On a robot's locking door leaf, this is the catch that a sprung bolt shoots behind. The datum is the centre of the shot bolt's tip; u runs on beyond the tip, v is the leaf's way out.

- The bolt is 8 mm square, with a flat inner face and a bevelled outer one. It draws back 6 mm.
- The shutting leaf must push the bolt back by its bevel.
- The leaf has two bosses for 2.9 mm tapping screws, at u 2.8, v 17.7 and at u −9.6, v 28.5 mm. Their seats face down, 0.5 mm below the bolt's centre.
- The catch must hold 300 N outward, the lock's full rating.
- Half the leaves are left-hand, half right-hand.
- Indoor use, wiped with damp cloths.
- 12,000 a year.

The bolt reaches 3.5 mm below the bosses' seats, so a flat 3 mm plate screwed under them meets it over its whole thickness. A flat plate can also be turned over for the other hand. I blank it from mild steel in one stroke, with both 3.4 mm holes, and plate it with zinc.

The outline is a hook. Its nose reaches 5 mm behind the bolt's inner face, with 1 mm of play. The bolt's 6 mm stroke therefore frees it with 1 mm to spare. The hook's neck stands 1 mm beyond the bolt's tip, so the bolt can always shoot fully.

The neck is 11 mm wide. The 300 N acts about 9 mm from its middle: 2,700 N mm over 60.5 mm³ gives 45 MPa, and the direct pull adds 9 MPa. That is about 54 MPa, against a yield of 235 MPa. Corners are rounded to 1.5 mm.

The model, in CadQuery:

```python
"""Striker. The steel hook behind which a lock's bolt shoots; turned over, it serves the left side. It bears the lock's 300 N at about 54 MPa. The shot bolt's tip lies at x = 22, y = 240, and its centre 3.5 above the plate's underside, which is z = 0."""

import cadquery as cq

CLEAR = {2.9: 3.4, 3: 3.4, 3.5: 4.1, 4: 4.5, 4.2: 4.8, 5: 5.5, 6: 6.6}  # clearance holes
STEEL = 3
HINGE_X = 206
HINGE_Y = 80
LOCK_AT = (22, 240)
HOOK = [(1, 10.8), (1, -5), (-5, -5), (-5, -13.5), (12, -13.5), (12, 18.2)]  # along the bolt, and along the leaf's way out; the bolt shoots with 1 to spare
HOOK_END = 54.5
HOOK_SCREWS = [(31.5, 255.2), (48, 255.2)]


def lock_plane(side, z):
    """At the tip of a lock's bolt, which points away from the leaf's hinge."""
    tip = cq.Vector(side * LOCK_AT[0], LOCK_AT[1], z)
    return cq.Plane(origin=tip, xDir=tip - cq.Vector(side * HINGE_X, HINGE_Y, z), normal=(0, 0, 1))


def striker_outline():
    plane = lock_plane(1, 0)
    hook = [plane.toWorldCoords((u, -v)).toTuple()[:2] for u, v in HOOK]
    return [*hook, (HOOK_END, hook[-1][1]), (HOOK_END, hook[0][1])]


striker = (
    cq.Workplane("XY")
    .polyline(striker_outline())
    .close()
    .extrude(STEEL)
    .edges("|Z")
    .fillet(STEEL / 2)
    .faces(">Z")
    .workplane(origin=(0, 0, 0))
    .pushPoints(HOOK_SCREWS)
    .hole(CLEAR[2.9])
)

result = striker
```
